Behind the 1.5 mm steel cover of a breaker operator, a moulded slider runs up and down and a door interlock lever swings beside it; this part keeps the slider's right edge against the cover and is the lever's pivot. Its axis is a 4.2 mm hole in the cover, for an M4 screw that takes a 9 mm washer and a lock nut behind the lever: the slider's edge lies 4.25 mm to the left of it and a skirt on the slider's back 7 mm to the left, while the slider's plate ends 3.0 mm behind the cover's rear face and needs 0.2 mm of play there. The lever, 2 mm thick with a 6.5 mm bore, must turn freely through 22 degrees at least 1 mm behind that plate; the knob can press the slider's edge back with about 35 N and push the lever upward with 100 N, and we build 4,000 a year for dry indoor cabinets.

Slider and lever both need a fixed distance from the cover, so one stepped piece sets both. It is round throughout, hence turned from free-cutting steel, then zinc plated.

- **Collar, 8 x 3.2 mm:** it ends 0.2 mm behind the slider's plate and stands 0.25 mm from its edge, so the slider runs free.
- **Flange, 12 x 1.2 mm:** it overlaps the slider's edge by 1.75 mm and stays 1 mm clear of the skirt. Its thickness also puts the lever 1.4 mm behind the plate.
- **Journal, 6.3 x 2.25 mm:** this gives the lever 0.2 mm of play in its bore and 0.25 mm endways. A screw can therefore clamp the bush hard without pinching the lever. At 100 N the bearing pressure is 100 / (6.3 x 2) = 8 MPa.
- **Bore, 4.2 mm:** it passes an M4 screw and leaves a 1.05 mm wall in the journal.

The model, in build123d:

```python
"""Pivot bush. Its flange keeps the slider's right edge against the cover, and the lever clear of the slider's plate."""

from build123d import *

FRAME_T = 2
LIGHT_T = 1.5
EDGE_BREAK = 0.2
SLIDER_PLAY = 0.2
SLIDER_Y = LIGHT_T + SLIDER_PLAY  # from the cover's front face to the low ridges (runners) on the slider's front
SLIDER_WALL = 2.5
RUNNER_H = 0.3
SLIDER_FACE = SLIDER_Y + RUNNER_H
SLIDER_BACK = SLIDER_FACE + SLIDER_WALL
COLLAR_D, COLLAR_L = 8, SLIDER_BACK + SLIDER_PLAY - LIGHT_T
BUSH_FLANGE = (12, 1.2)
LEVER_T = FRAME_T
JOURNAL_D = 6.3
JOURNAL_L = LEVER_T + 0.25
PIVOT_HOLE = 4.2


def patch(u, v, radius=0):
    """A rectangle over the spans u and v."""
    with BuildSketch() as sketch:
        with Locations((sum(u) / 2, sum(v) / 2)):
            Rectangle(abs(u[1] - u[0]), abs(v[1] - v[0]))
        if radius:
            fillet(sketch.vertices(), radius)
    return sketch.sketch


def turned(*steps):
    """A round piece about z from steps (diameter, from, to)."""
    with BuildPart() as piece:
        with BuildSketch(Plane.XZ):
            for d, low, high in steps:
                add(patch((0, d / 2), (low, high)))
        revolve(axis=Axis.Z)
    return piece.part


seat = COLLAR_L + BUSH_FLANGE[1]
with BuildPart() as bush:
    add(turned((COLLAR_D, 0, COLLAR_L), (BUSH_FLANGE[0], COLLAR_L, seat), (JOURNAL_D, seat, seat + JOURNAL_L)))
    ends = bush.faces().sort_by(Axis.Z)
    chamfer(ends[0].edges() + ends[-1].edges(), EDGE_BREAK)
    Hole(PIVOT_HOLE / 2)

result = bush.part
```
